Seal between the floor of an outdoor mower's electrical box and its removable bottom cover. Datum: x rearward, y from the middle, in mm.

- Floor opening: x -22 to 107, y ±213, corner radius 6.
- The cover is a flat plate, x -59 to 148, y ±249, corner radius 8. Both faces are 3 mm aluminium sheet, one of them welded, so neither is truly flat.
- Six M6 bolts at x -36 and 121, y 0 and ±227. They screw into nuts in the floor that are open to the inside of the box, and have a sealing patch on the thread. Round each bolt stands a spacer ring, 10 across and 2.5 high, which sets the gap.
- Splashes from below and all sides, IP44; mud and wet grass.
- The cover comes off at every service, and the seal should be good for reuse.
- 800 a year.

Because the spacer rings fix the gap at 2.5 mm at the bolts, the seal only has to be soft and thick enough to fill it everywhere. I take 4 mm closed-cell EPDM foam. At the bolts it is squeezed by 1.5 mm, more than a third, which takes up the waviness of a welded sheet. Closed cells don't soak up water.

Between the bolts, 227 mm apart, the foam pushes the cover away, so I ask for a soft grade: at most 35 kPa at 25% squeeze. At 1.5 mm that makes about 52 kPa, or 1.9 N on each mm of a band 37 mm wide. Half the cover, 103 mm of 3 mm aluminium running over three bolts, would bow by 1.9 x 227⁴ / (185 x 70 000 x 233) = 1.7 mm under that load. But the foam eases as the cover gives way, and the two settle at about 1 mm. Midway between bolts some 0.5 mm of squeeze is left, an eighth of the foam's thickness. A welded sheet can easily be that far out of flat, so as drawn the seal may let splashes in there. The cover needs one more bolt midway in each of the six gaps, with its nut, its ring and a hole in the foam. Over half the span the bow falls to a sixteenth, some 0.1 mm, and about 1.4 mm of squeeze is left.

It is cut in one piece on a steel-rule die, so there are no joints to leak. The outside follows the cover and the inside follows the opening. This leaves a band 36 to 41 mm wide, easy to lay in place and strong enough to handle.

Six holes of 10.2 mm slip over the rings with 0.1 mm all round. Between each hole and the opening there are still 9 mm of foam, so water that enters the gap beside a bolt is kept from the opening. Its other way in, up the bolt's thread, is closed by the sealing patch, so a bolt with a worn patch is replaced at service.

The model, in build123d:

```python
"""Cover gasket."""

from math import hypot
from build123d import *

CUT = Mode.SUBTRACT
UP = (0, 0, 1)


def level(z):
    return Plane.XY.offset(z)


def outline(points):
    """A face through corners (u, v) or (u, v, radius)."""
    face = Face(Wire.make_polygon([p[:2] for p in points]))
    for p in points:
        if len(p) > 2 and p[2]:
            face = face.fillet_2d(p[2], [min(face.vertices(), key=lambda v: hypot(v.X - p[0], v.Y - p[1]))])
    return face if face.normal_at().Z > 0 else -face


def oblong(u0, u1, v0, v1, r=0):
    return [(u0, v0, r), (u1, v0, r), (u1, v1, r), (u0, v1, r)]


def slab(plane, points, thickness, mode=Mode.ADD, taper=0):
    extrude(plane * outline(points), thickness, dir=plane.z_dir, taper=taper, mode=mode)


def pierce(points, d, way=UP, reach=4):
    """Holes through the sheet at each point."""
    add([Solid.make_cylinder(d / 2, 2 * reach, Plane(Vector(p) - Vector(way) * reach, z_dir=way)) for p in points], mode=CUT)


def lying(points, z):
    return [(x, y, z) for x, y in points]


BOX_X = (-64, 148)
HATCH = (-22, 107, 213)
COVER_BOLTS = [(x, y) for x in (-36, 121) for y in (-227, 0, 227)]
GASKET_T = 4
GASKET_RING = 10
COVER_PLAN = oblong(-59, BOX_X[1], -249, 249, 8)

with BuildPart() as gasket:
    slab(level(0), COVER_PLAN, GASKET_T)
    slab(level(0), oblong(*HATCH[:2], -HATCH[2], HATCH[2], 6), GASKET_T, CUT)
    pierce(lying(COVER_BOLTS, 0), GASKET_RING + 0.2)

result = gasket.part
```
